A floor-cleaning robot drives onto its dock and takes its charge through contacts in its belly. Design one such contact.
- The dock's sprung finger presses from below. It may land 7 mm off centre, lengthways or across.
- The contact face lies level with the belly, which is z = 0. The ABS floor has a recess for it, 24 x 22 mm and 0.4 mm deep.
- Above the recess the floor is solid up to z = 3.0 mm, over 22 x 10 mm. It may be pierced, and its inner side is open to tools when the contact is fitted.
- A lead is soldered on inside. It carries 0.6 A at 19 V.
- Floors are damp, and the face is wiped and rubbed at every docking.
- 200,000 a year.

A 17 mm square plate covers the 7 mm of docking error with at least 0.7 mm of flat face to spare. At 0.4 mm thick it lies flush in the recess.

The contact has to hold itself, so two legs 5 mm wide rise from opposite edges, pass through the floor and are folded inward over 4 mm. They grip the 2.6 mm of plastic between plate and fold, with no screw or glue. A folded leg is also the place to solder the lead. It lies on ABS, which softens near 100 °C, so the leg's end is tinned before the contact is fitted, the joint is made within 2 seconds, and the fold is held down until it is cold. Its section is 5 x 0.4 = 2 mm², so 0.6 A is only 0.3 A/mm².

Brass C260 takes the folding and solders well; nickel plating protects the face from damp and rubbing. At 200,000 a year a progressive stamping die pays. The inner bend radius equals the thickness, and a 0.6 mm relief on each side of a leg keeps the bend from tearing into the plate.

The model, in FreeCAD:

```python
"""Charging pad. Its legs pass through the floor and are folded over inside."""

import FreeCAD as App
import Part
from FreeCAD import Vector

PAD_W = 17
PAD_T = 0.4
PAD_GRIP, PAD_TAB, PAD_LEG_W, PAD_RELIEF = 3, 4, 5, 0.6


def rounded_box(length, width, z0, z1, r, axis):
    """A box centred on the z axis; its edges along the given axis are rounded."""
    box = Part.makeBox(length, width, z1 - z0, Vector(-length / 2, -width / 2, z0))
    edges = [e for e in box.Edges if abs(e.tangentAt(e.FirstParameter).dot(axis)) > 0.99]
    return box.makeFillet(r, edges)


half, bend = PAD_W / 2, PAD_T
top = PAD_GRIP + PAD_T

pad = rounded_box(PAD_W, PAD_W, 0, PAD_T, 1, Vector(0, 0, 1))
for x in (-half - 1, half - PAD_T - bend):  # bend reliefs
    pad = pad.cut(Part.makeBox(PAD_T + bend + 1, PAD_LEG_W + 2 * PAD_RELIEF, 2,
                               Vector(x, -PAD_LEG_W / 2 - PAD_RELIEF, -1)))

# Both legs are one strip, bent into a loop that is open between the tabs
legs = rounded_box(PAD_W, PAD_LEG_W, 0, top, bend + PAD_T, Vector(0, 1, 0))
inside = rounded_box(PAD_W - 2 * PAD_T, PAD_LEG_W + 2, PAD_T, PAD_GRIP, bend, Vector(0, 1, 0))
opening = Part.makeBox(2 * (half - PAD_TAB), PAD_LEG_W + 2, PAD_T + 2,
                       Vector(PAD_TAB - half, -PAD_LEG_W / 2 - 1, PAD_GRIP - 1))
legs = legs.cut(inside).cut(opening)

result = pad.fuse(legs).removeSplitter()
Part.show(result)
```
